A worn tyre on a heavy transporter has to come off without disturbing bearings or gears, so this rim carries the tyre and screws to the hub. Along the axle, measured outward from the tyre's middle: the hub's mounting face is at -18 mm, with a 180 mm pilot beyond it and eight M16 threads on a 215 mm circle; inboard of that face the hub is 247 mm across, and a fixed gear housing, 297 mm across, reaches out to -91 mm. The press-on tyre is 200 mm wide on a 305 mm steel band. Each wheel carries up to 7 t and 2.6 kN m, at 20 rpm on dusty floors, and 144 are needed a year.

The web that bolts to the hub runs from -18 to +7 mm, so the tyre's middle falls within its 25 mm and the 7 t hardly bends it.

Eight M16 screws of class 10.9 clamp with about 880 kN. At a friction of 0.15 and a radius of 107.5 mm they hold 14 kN m, against 2.6 needed. The pilot only centres.

The tyre's seat is turned to 305.08 mm for a press fit. It starts at -88 mm, 3 mm clear of the gear housing, so the band overhangs the rim by 12 mm there. Inboard of the web the bore is 254 mm, 3.5 mm clear of the hub all round; outboard it opens to 274 mm at the edge. The screw heads fit within 239 mm, which leaves room for a socket.

A smooth seat wouldn't be enough. Its 0.08 mm of interference grips about 7 kN m at a friction of 0.12, but a band 0.05 mm over size leaves only 2.6, with nothing in hand. So the seat has a straight knurl of 1.6 mm pitch from -78 to -18 mm, rolled up to 305.3 mm over its crests, to carry the torque into the band. On that same band the crests still have 0.25 mm of interference. Over 60 mm of the seat's 188 they hold 7 x 0.25/0.08 x 60/188 = 7 kN m by friction alone, without counting their bite. The tyre is pressed on from the outboard end, so the knurl doesn't score the part of the band that the smooth seat centres. The model draws the knurl as a plain band at its crests.

S355 hollow bar saves much of the boring. Seat, pilot and mounting face are cut in one holding, so the tyre runs true.

The model, in build123d:

```python
"""Wheel rim. Z runs outward along the axle, and the tyre's middle lies at z = 300."""

from math import cos, hypot, radians, sin
from build123d import *

wheel_w = 200
wheel_pitch = 600
tyre_seat = 305
wheel_in, wheel_out = (wheel_pitch - wheel_w) / 2, (wheel_pitch + wheel_w) / 2
rim_in, rim_bore, rim_pilot, rim_web, rim_circle, rim_screws = wheel_in + 12, 254, 180, (wheel_in + 82, wheel_in + 107), 215, 8
clear = {3: 3.4, 4: 4.5, 5: 5.5, 6: 6.6, 8: 9, 10: 11, 12: 13.5, 16: 17.5, 20: 22}
LOW = (Align.CENTER, Align.CENTER, Align.MIN)


def on_circle(d, count, start=0):
    return [(d / 2 * cos(radians(start + 360 * k / count)), d / 2 * sin(radians(start + 360 * k / count))) for k in range(count)]


def boss(points, d, z0, z1, mode=Mode.ADD):
    with Locations(*[(u, v, min(z0, z1)) for u, v in points]):
        Cylinder(d / 2, abs(z1 - z0), align=LOW, mode=mode)


def bore(points, d, z0, z1):
    boss(points, d, z0, z1, Mode.SUBTRACT)


def chamfered(profile):
    """The corners (diameter, z) of a turned profile; a third number chamfers that corner."""
    out = []
    for k, (d, z, *cut) in enumerate(profile):
        for other in (profile[k - 1], profile[(k + 1) % len(profile)]) if cut else ():
            f = cut[0] / hypot((other[0] - d) / 2, other[1] - z)
            out.append((d + (other[0] - d) * f, z + (other[1] - z) * f))
        if not cut:
            out.append((d, z))
    return out


def half_section(profile):
    with BuildSketch(Plane.XZ) as half:
        with BuildLine():
            Polyline([(d / 2, z) for d, z in chamfered(profile)], close=True)
        make_face()
    return half.sketch


rim_holes = on_circle(rim_circle, rim_screws, 22.5)
tyre_knurl, knurl_d = (rim_in + 10, rim_in + 70), tyre_seat + 0.3  # a straight knurl carries the torque into the tyre's band; it is drawn as a plain band at its crests
rim_profile = [(rim_bore, rim_in, 2), (tyre_seat + 0.08, rim_in, 1), (tyre_seat + 0.08, tyre_knurl[0]), (knurl_d, tyre_knurl[0]), (knurl_d, tyre_knurl[1]), (tyre_seat + 0.08, tyre_knurl[1]), (tyre_seat + 0.08, wheel_out, 2), (rim_bore + 20, wheel_out), (rim_bore, rim_web[1]), (rim_pilot, rim_web[1], 1), (rim_pilot, rim_web[0], 2), (rim_bore, rim_web[0])]

with BuildPart() as rim:
    revolve(half_section(rim_profile), Axis.Z)
    bore(rim_holes, clear[16], *rim_web)

result = rim.part
```
